A satellite receiver sits in the top skin of a survey drone and needs a level seat. The receiver is a disc 28 mm in diameter and 12 high, with a stem 8 mm in diameter and 9 long below it for the lead. The drone's arming button is in its top.

Take the centre of the skin's 28.6 mm hole, on the outer surface, as datum. The receiver's underside lies about 1.6 mm below it. The skin is 1.1 mm ASA, falls aft at about 6° and curves down slightly to both sides. It is made in a left and a right half, whose glued seam runs fore and aft through the hole. The seat must hold the 18 g receiver at 3 g and under a thumb on its button, and support the skin round the hole. It lives outdoors from -20 to 40 °C. Build quantity is 100 a year.

In flight the load is only 0.018 x 9.81 x 3 = 0.5 N. A thumb on the arming button pushes far harder, say 50 N, and tries to part the pad from the skin. Over the 614 mm² of adhesive round the hole that is 0.08 MPa, which an epoxy holds easily, so shape still decides this part. Its top must follow a sloping, doubly curved skin while the receiver stays level. I sinter it in PA12, which gives both surfaces without a mould at 100 a year.

A 40 mm disc lies under the skin, leaving a ring nearly 6 mm wide round the hole for adhesive, which also ties the skin's two halves together. Its upper face follows the skin with a 0.15 mm bond gap. In the middle a 28 mm land makes a flat seat, 3 mm above the flat underside. It passes into the skin's hole where the slope would otherwise leave the receiver unsupported at the rear.

An 8.3 mm bore clears the stem and leads the cable straight inside. The receiver is bonded to the land, so the pad needs no screw bosses.

The model, in CadQuery:

```python
"""Puck pad: the receiver's seat, drawn where it sits in the drone.

x is to the left, y aft from the nose and z up from the ground; the datum, the hole's centre on the outer surface, is at (0, 764, 276.6).
"""

import math
import cadquery as cq

Z = cq.Vector(0, 0, 1)
SIDES = (1, -1)
SHELL = 1.1
FIT = 0.15
FLANGE = 6
WAIST = 222
POD = [(0, 5, 216, 227, 2, 2), (5, 21, 203, 242, 2.3, 2.1), (20, 38, 185, 261, 2.7, 2.3), (50, 54, 165, 279, 3.3, 2.6),
       (90, 67, 151, 293, 3.7, 3), (160, 81, 139, 306, 4.1, 3.4), (280, 91, 132, 315, 4.6, 3.8),
       (400, 95, 129, 313, 5.2, 3.8), (520, 94, 128, 305, 5.3, 3.8), (640, 84, 132, 291, 4.7, 3.6),
       (760, 64, 148, 277, 3.7, 3.2), (880, 47, 170, 265, 3.1, 2.9), (1000, 38, 184, 260, 2.8, 2.8),
       (1165, 32, 193, 257, 2.5, 2.4), (1225, 29, 196, 255, 2.2, 2.2), (1250, 24, 201, 250, 2.1, 2.1)]
POD_DRAFT = 2  # crown and keel fall away from the seam between the halves
LENGTH = 1250
PUCK_Y, PUCK_Z, PUCK_D = 764, 275, 28


def post(d, z0, z1):
    return cq.Workplane("XY", origin=(0, PUCK_Y, z0)).circle(d / 2).extrude(z1 - z0)


def faired(rows, at, spacing=float):
    """The row at a station, on curves that pass through the rows without overshoot."""
    knots = [spacing(r[0]) for r in rows]
    rates = [[(v - u) / (t1 - t0) for u, v in zip(a[1:], b[1:])] for a, b, t0, t1 in zip(rows, rows[1:], knots, knots[1:])]
    slopes = [rates[0], *([2 * p * q / (p + q) if p * q > 0 else 0 for p, q in zip(a, b)] for a, b in zip(rates, rates[1:])), rates[-1]]
    k = min(max(sum(knot <= spacing(at) for knot in knots) - 1, 0), len(rates) - 1)
    h = knots[k + 1] - knots[k]
    t = (spacing(at) - knots[k]) / h
    return (at, *((1 + 2 * t) * (1 - t) ** 2 * a + t * (1 - t) ** 2 * h * p + t * t * (3 - 2 * t) * b + t * t * (t - 1) * h * q
                  for a, b, p, q in zip(rows[k][1:], rows[k + 1][1:], slopes[k], slopes[k + 1])))


def steps(a, b, count):
    return [a + (b - a) * k / (count - 1) for k in range(count)]


def pod_ray(y, turn):
    """x + iz on the pod's section, at an angle from the left waist over the crown."""
    _, half, keel, top, above, below = faired(POD, y, math.sqrt)
    c, s = math.cos(turn), math.sin(turn)
    high, power = (top - WAIST, above) if s > 0 else (WAIST - keel, below)
    reach = (abs(c) ** power + abs(s) ** power) ** (-1 / power)
    return complex(half * c * reach, WAIST + (high - math.tan(math.radians(POD_DRAFT)) * half * abs(c) * reach) * s * reach)


def pod_point(y, turn, inset):
    at, along = pod_ray(y, turn), pod_ray(y, turn + 0.001) - pod_ray(y, turn - 0.001)
    out = -1j * along / abs(along)
    return at - out * inset * math.hypot(1, ((pod_ray(y + 0.1, turn) - at) / out).real / 0.1)


def spline(points, tangents):
    return cq.Edge.makeSpline(points, tangents=tangents, parameters=list(range(len(points))), scale=False)


def pod_section(y, inset):
    edges = []
    for side in SIDES:
        points = [cq.Vector(p.real, y, p.imag) for p in (pod_point(y, side * turn, inset) for turn in steps(0, math.pi, 25))]
        edges.append(spline(points, [Z * (sign * (points[1].z - points[0].z)) for sign in SIDES]))
    return cq.Wire.assembleEdges(edges)


def pod_stations(inset):
    tip = [inset + y for y in (0, 1, 3, 6)]
    return tip + [11, 18, 27, 39, 54, 72, 92, *range(115, 1216, 25), 1234, LENGTH + 1]


def pod(inset):
    """The room that lies inset under the fuselage's surface."""
    return cq.Workplane(obj=cq.Solid.makeLoft([pod_section(y, inset) for y in pod_stations(inset)]))


result = (
    post(PUCK_D + 2 * FLANGE, PUCK_Z - 3, 290)
    .intersect(pod(SHELL + FIT))
    .union(post(PUCK_D, PUCK_Z - 3, PUCK_Z))
    .cut(post(PUCK_D + 0.6, PUCK_Z, 290))
    .cut(post(8.3, 265, 290))
)
```
